This is the front of a 24-port, 1U rack panel, and it carries everything behind it. Datum: centre of the front face.

- Rack: 482.6 mm wide, 43.65 high at most; M6 screws at 465.1 x 31.75; under 450 wide between the posts.
- Jack noses, 14.5 x 16, at mid-height: four groups at 107.3 pitch, six noses in each at 17.4.
- Seven tapped studs with 6.5 mm feet stand on the back, at (±211.8, ±15.25), (0, -15.25) and (±107.3, -15.25). They must bond electrically to this part and not show in front.
- An upright plate, 39.9 high and 1.5 thick, sits on the studs, its front 8.5 behind the datum. Seven tabs on its top edge, 11 wide at 66 pitch, reach 21.75 above centre and must be held fore and aft.

Loads: 50 N of cable hanging 133.5 behind the front, and a 50 N push at any jack. The front is black and hard-wearing. Indoors; 30,000 a year.

Steel suits the welded studs, the stiffness and the price, so this is 1.5 mm galvanised DX51D, stamped in a progressive die. It is powder coated last, with the studs capped.

The coat adds about 0.07 mm a side. The openings are therefore pierced 14.95 x 16.75 and finish at 14.81 x 16.61, with 2.45 mm webs between them. A bare height of 43.5 finishes at 43.64.

A flat sheet with these openings has an I of only 7.5 mm⁴ and would bow by tens of millimetres under 50 N. Flanges 12 mm deep along both edges raise it to about 930. They are 442 long, to pass between the posts, and leave 40.5 inside for the 39.9 plate.

The top flange has seven slots, 12 x 2, centred 9.25 behind the front, for the tabs. At each flange end a notch 2 wide and 3.8 deep runs 0.8 past the bend line, so the ears stay flat. The rack slots are 11.2 x 7.4, which gives M6 screws sideways play.

CAD program (CadQuery, mm):

```python
"""Face plate. Black channel with two rack ears. The slots of its top flange take the jack frame's tabs."""

import cadquery as cq

T = 1.5  # thickness of this sheet, and of the upright plate
PUNCH_R = 0.75
WIDTH, HEIGHT = 482.6, 43.5  # 43.65 high with its powder coat
RACK_X, RACK_Z = 465.1, 31.75
RACK_SLOT = (11.2, 7.4)
EAR_R = 3
FACE_R = 1.5
FACE_BEND_Y = HEIGHT / 2 - FACE_R - T
FLANGE_W, FLANGE_D = 442, 12  # the bottom flange is like the top one, without slots
RELIEF_W, RELIEF_D = 2, 3.8
PORT = (14.95, 16.75)
PORT_R = 0.3
PORT_PITCH, GROUP_PITCH = 17.4, 107.3
PORTS, GROUPS = 6, 4
FRAME_Y = 8.5  # keystone: 8 to 9 from the nose to the catches
TABS = 7
TAB_PITCH = 66
TAB_SLOT, TAB_Y = (12, 2), FRAME_Y + T / 2


def row(count, pitch, centre=0):
    return [centre + (i - (count - 1) / 2) * pitch for i in range(count)]


GROUP_XS = row(GROUPS, GROUP_PITCH)
PORT_XS = [x for group in GROUP_XS for x in row(PORTS, PORT_PITCH, group)]
TAB_XS = row(TABS, TAB_PITCH)


def is_punched(edge):
    """The corners of the reliefs between the flanges and the ears."""
    at = edge.Center()
    return abs(at.x) < RACK_X / 2 and abs(abs(at.y) - FACE_BEND_Y) > 0.1


channel = (
    cq.Workplane("XY")
    .box(FLANGE_W, HEIGHT, FLANGE_D, centered=(True, True, False))
    .edges("|X and <Z")
    .fillet(FACE_R + T)
    .faces(">Z or <X or >X")
    .shell(-T)
    .edges("|Y and >Z")
    .fillet(EAR_R)
)
tab_slots = (
    cq.Workplane("XZ", origin=(0, HEIGHT / 2, 0))
    .pushPoints([(x, TAB_Y) for x in TAB_XS])
    .rect(*TAB_SLOT)
    .extrude(T)
    .edges("|Y")
    .fillet(PORT_R)
)

ears = (
    cq.Workplane("XY")
    .rarray((WIDTH + FLANGE_W) / 2 + RELIEF_W, 1, 2, 1)
    .rect((WIDTH - FLANGE_W) / 2 - RELIEF_W, HEIGHT)
    .extrude(T)
)
web = (
    cq.Workplane("XY")
    .rect(FLANGE_W, 2 * FACE_BEND_Y)
    .extrude(T)
    .union(cq.Workplane("XY").rect(FLANGE_W + 2 * RELIEF_W, HEIGHT - 2 * RELIEF_D).extrude(T))
    .union(ears)
    .edges("|Z and (<X or >X)")
    .fillet(EAR_R)
    .edges("|Z")
    .filter(is_punched)
    .fillet(PUNCH_R)
)
rack_slots = cq.Workplane("XY").rarray(RACK_X, RACK_Z, 2, 2).slot2D(*RACK_SLOT).extrude(T)
ports = (
    cq.Workplane("XY")
    .pushPoints([(x, 0) for x in PORT_XS])
    .rect(*PORT)
    .extrude(T)
    .edges("|Z")
    .fillet(PORT_R)
)

result = web.union(channel).cut(rack_slots).cut(ports).cut(tab_slots)
```
